The floor closes a field robot's body from below and carries a spray tank and a few small units, each of these under 1 kg. Ten a year. Datum: body centre, x rearward, y to the right.

- Frame: M6 threads, with 13 mm heads standing 1.5 mm proud, at x −430, 0, 430 with y ±465; at (±528, ±120); and at x ±170 with y −403, −127, −80, 400.
- Posts, 40 mm square, stand at (±528, ±400).
- A 15 l tank, 430 × 240 mm and 16.4 kg when full, stands on the sheet at (0, −265), across the frame's 40 mm wide tubes at x ±170. Its straps are screwed down there at y −403 and −127.
- Units held by M5 screws from above: 70 × 80 pattern at (370, −265), 70 × 50 at (370, −40), 60 × 170 at (380, 200), 70 × 130 at (−380, 230).
- A camera on the frame at (−370, 0) comes up through the floor. Its lamp's screws, on a 110 mm circle, and a 16 mm lead hole 55 mm behind it stay reachable.
- Cable bushes for 16 mm holes at (−275, ±80) and (−130, −122); M16 socket at (300, 380).
- Splashed from below.

Heavy things are screwed through to the frame, so the sheet itself carries only the small units and the tank, which its straps hold down but don't bear. The full tank weighs 160 N, of which 112 N lie over the 300 mm between the frame's tubes. If the sheet bore them alone, a strip 240 mm wide would see 112 × 300 / 8 = 4,200 N mm on 160 mm³, or 26 MPa; 5052-H32 yields at about 160. A flat 2 mm sheet of 5052, cut by laser in one pass, is enough and needs no bends.

The main field is 980 × 960 mm and ends short of the corner posts. A tongue 300 mm wide runs on between them to 1,086 mm, to reach the four screws at the ends.

The frame screws pass 6.6 mm holes, and the sheet rests on the heads of the frame's threads. The 16 unit holes are 6.4 mm, for pressed-in M5 nuts, because nobody can hold a nut under the body.

The camera's opening is 136 × 100 mm. Its length clears the lead hole, whose edge is 63 mm from the camera's middle, and its width clears the heads of the lamp's screws.

CAD program (build123d, mm):

```python
"""Floor."""

from functools import cache
from build123d import *

WHEELBASE = 1056
LEG_X = WHEELBASE / 2
SKIN_T = 2
SOCKET_HOLE = 16.3
RAIL_Y = 465
MEMBER_X = 170
FLOOR_HALF = (490, RAIL_Y + 15)
FLOOR_SCREW_X = (-430, 0, 430)
FLOOR_TONGUE, TONGUE_SCREW_Y = (2 * LEG_X + 30, 300), 120  # screwed to the frame between the corner posts
EBOX_Y = 160
EBOX_SCREW_Y = 240
GLAND_PITCH = 20
GLANDS = 25
GLAND_Y = [(k - (GLANDS - 1) / 2) * GLAND_PITCH for k in range(GLANDS)]
TANK = (430, 240, 160)
TANK_Y = -265
STRAP_FOOT = 28
PUMP_AT, PUMP_HOLES, REGULATOR_AT, REGULATOR_HOLES = (370, -265), (70, 80), (370, -40), (70, 50)
CHOPPER_AT = (380, 200)
CHOPPER_HOLES = (60, 170)
RELEASE_UNIT_AT = (-380, 230)
RELEASE_UNIT_HOLES = (70, 130)
CAMERA_X = -370
CAMERA_OPENING = (136, 100, 10)
FLOOR_CABLE_HOLES = [(-275, EBOX_Y + GLAND_Y[0]), (-275, EBOX_Y + GLAND_Y[8]), (-130, -122)]  # valve lead, servo lead, hose
PAYLOAD_SOCKET = (300, EBOX_Y + GLAND_Y[23])
DOWN = (Align.CENTER, Align.CENTER, Align.MAX)
CLEAR = {3: 3.4, 4: 4.5, 5: 5.5, 6: 6.6, 8: 9, 10: 11}  # ISO 273
CLINCH_HOLE = 6.4  # for M5


def corners_of(length, width):
    return [(a * length / 2, b * width / 2) for a in (-1, 1) for b in (-1, 1)]


def drill(d, depth, *places, on=Plane.XY):
    """Holes into the piece that is being built, from the plane on."""
    with Locations(*[on.location * Pos(p) for p in places or [(0, 0)]]):
        Cylinder(d / 2, depth, align=DOWN, mode=Mode.SUBTRACT)


FLOOR_SCREWS = [(x, b * RAIL_Y) for x in FLOOR_SCREW_X for b in (-1, 1)]
TONGUE_SCREWS = corners_of(2 * LEG_X, 2 * TONGUE_SCREW_Y)
MEMBER_SCREW_Y = [EBOX_Y - EBOX_SCREW_Y, EBOX_Y + EBOX_SCREW_Y, *[TANK_Y + b * (TANK[1] / 2 + STRAP_FOOT - 10) for b in (-1, 1)]]
PUMP_SCREWS = [(at[0] + x, at[1] + y) for at, holes in ((PUMP_AT, PUMP_HOLES), (REGULATOR_AT, REGULATOR_HOLES)) for x, y in corners_of(*holes)]
FLOOR_UNIT_SCREWS = [(at[0] + x, at[1] + y) for at, holes in ((CHOPPER_AT, CHOPPER_HOLES), (RELEASE_UNIT_AT, RELEASE_UNIT_HOLES)) for x, y in corners_of(*holes)]


@cache
def make_floor():
    with BuildPart() as floor:
        with BuildSketch() as outline:
            Rectangle(2 * FLOOR_HALF[0], 2 * FLOOR_HALF[1])
            Rectangle(*FLOOR_TONGUE)
            fillet(outline.vertices(), 10)
            with Locations((CAMERA_X, 0)):
                RectangleRounded(*CAMERA_OPENING, mode=Mode.SUBTRACT)
        extrude(amount=-SKIN_T)
        drill(CLEAR[6], SKIN_T, *FLOOR_SCREWS, *TONGUE_SCREWS, *[(way * MEMBER_X, y) for way in (-1, 1) for y in MEMBER_SCREW_Y])
        drill(CLINCH_HOLE, SKIN_T, *PUMP_SCREWS, *FLOOR_UNIT_SCREWS)
        drill(SOCKET_HOLE, SKIN_T, PAYLOAD_SOCKET)
        drill(16, SKIN_T, *FLOOR_CABLE_HOLES)
    return floor.part


result = make_floor()
```
